Four of these carry the phases and neutral of a 32 A plug, from the cable's cores to the socket's sprung sleeves. Sizes are in mm from the tip.

- Socket sleeve: takes a 6 mm round pin, 45 long.
- Plastic body: hole 6.08 from 45 to 52, then 6.32 to a flat face at 60. Beyond it is a pocket at least 9.9 wide with a channel at least 6.4 wide to one side.
- A retainer closes the pocket at 76.5.
- Core: 2.5 to 6 mm² stranded copper, stripped 12 to 14 mm, entering from the back.
- Two M4 screws with 6 mm heads clamp it from the channel side, at 1.1 N m.
- Plugging in pushes with 30 N, or 150 N if the socket is skewed.
- Under 1.5 A/mm²; damp outdoor air.
- 800,000 a year.

At 6 mm across, the pin has 28.3 mm², so 32 A gives 1.1 A/mm². I turn it from C360 brass, which cuts and taps cleanly, and nickel plate it against damp air. All outer diameters share one axis.

The tip is domed to find its sleeve. A seat of 6.4 mm presses 0.08 mm into the 6.32 mm hole. It starts far enough back that the first screw is already in its channel before the seat grips, so the pin cannot turn out of line.

The 9.5 mm barrel gives a shoulder for pulls and an end face for pushes. Its wire bore is 4.5 mm wide and 14 mm deep, set 1 mm away from the screws. That leaves 3.5 mm of wall for the M4 threads, at least four full turns after the countersink; on centre there would be only 2.5 mm. The screws stand 6.5 mm apart, so their 6 mm heads clear each other by 0.5 mm.

CAD program (FreeCAD, mm):

```python
"""Contact pin."""

import math

import FreeCAD as App
import Part
from FreeCAD import Vector

PIN_D = 6
BARREL_D, BARREL_FROM, BARREL_TO = 9.5, 60, 76.5
SEAT_FROM = 52
SEAT_STEP = 0.2
SEAT_LEAD = 1
CHAMFER = 0.4
WIRE_D = 4.5
WIRE_DEPTH = 14
WIRE_OFFSET = 1
DRILL_ANGLE = 118
DRILL_POINT = WIRE_D / 2 / math.tan(math.radians(DRILL_ANGLE / 2))
SCREW_D = 4
SCREWS_AT = (65.5, 72)


def dome(d):
    """Height and radius of a pin's rounded tip."""
    return d / 4, 5 * d / 8


d = PIN_D

r, seat, barrel = d / 2, d / 2 + SEAT_STEP, BARREL_D / 2
tip_h, tip_r = dome(d)

# Contact, seat and terminal barrel; the seat grips only after the first screw has entered its channel
half = math.asin(r / tip_r) / 2
tip = Part.Arc(
    Vector(0, 0, 0),
    Vector(tip_r * math.sin(half), 0, tip_r * (1 - math.cos(half))),
    Vector(r, 0, tip_h),
).toShape()
side = Part.makePolygon([
    Vector(r, 0, tip_h),
    Vector(r, 0, SEAT_FROM),
    Vector(seat, 0, SEAT_FROM + SEAT_LEAD),
    Vector(seat, 0, BARREL_FROM),
    Vector(barrel, 0, BARREL_FROM),
    Vector(barrel, 0, BARREL_TO - CHAMFER),
    Vector(barrel - CHAMFER, 0, BARREL_TO),
    Vector(0, 0, BARREL_TO),
    Vector(0, 0, 0),
])
profile = Part.Face(Part.Wire([tip] + side.Edges))
pin = profile.revolve(Vector(0, 0, 0), Vector(0, 0, 1), 360)

# Wire bore and M4 cross holes
wire_r = WIRE_D / 2
bore_end = BARREL_TO - WIRE_DEPTH
profile = Part.Face(Part.makePolygon([
    Vector(WIRE_OFFSET, 0, bore_end - DRILL_POINT),
    Vector(WIRE_OFFSET + wire_r, 0, bore_end),
    Vector(WIRE_OFFSET + wire_r, 0, BARREL_TO - CHAMFER),
    Vector(WIRE_OFFSET + wire_r + CHAMFER, 0, BARREL_TO),
    Vector(WIRE_OFFSET, 0, BARREL_TO),
    Vector(WIRE_OFFSET, 0, bore_end - DRILL_POINT),
]))
pin = pin.cut(profile.revolve(Vector(WIRE_OFFSET, 0, 0), Vector(0, 0, 1), 360))

screw_r = SCREW_D / 2
for z in SCREWS_AT:
    # The countersink runs on past the barrel's round side
    profile = Part.Face(Part.makePolygon([
        Vector(-barrel - CHAMFER, 0, z),
        Vector(-barrel - CHAMFER, screw_r + 2 * CHAMFER, z),
        Vector(-barrel + CHAMFER, screw_r, z),
        Vector(WIRE_OFFSET, screw_r, z),
        Vector(WIRE_OFFSET, 0, z),
        Vector(-barrel - CHAMFER, 0, z),
    ]))
    pin = pin.cut(profile.revolve(Vector(0, 0, z), Vector(1, 0, 0), 360))

result = pin
Part.show(result)
```
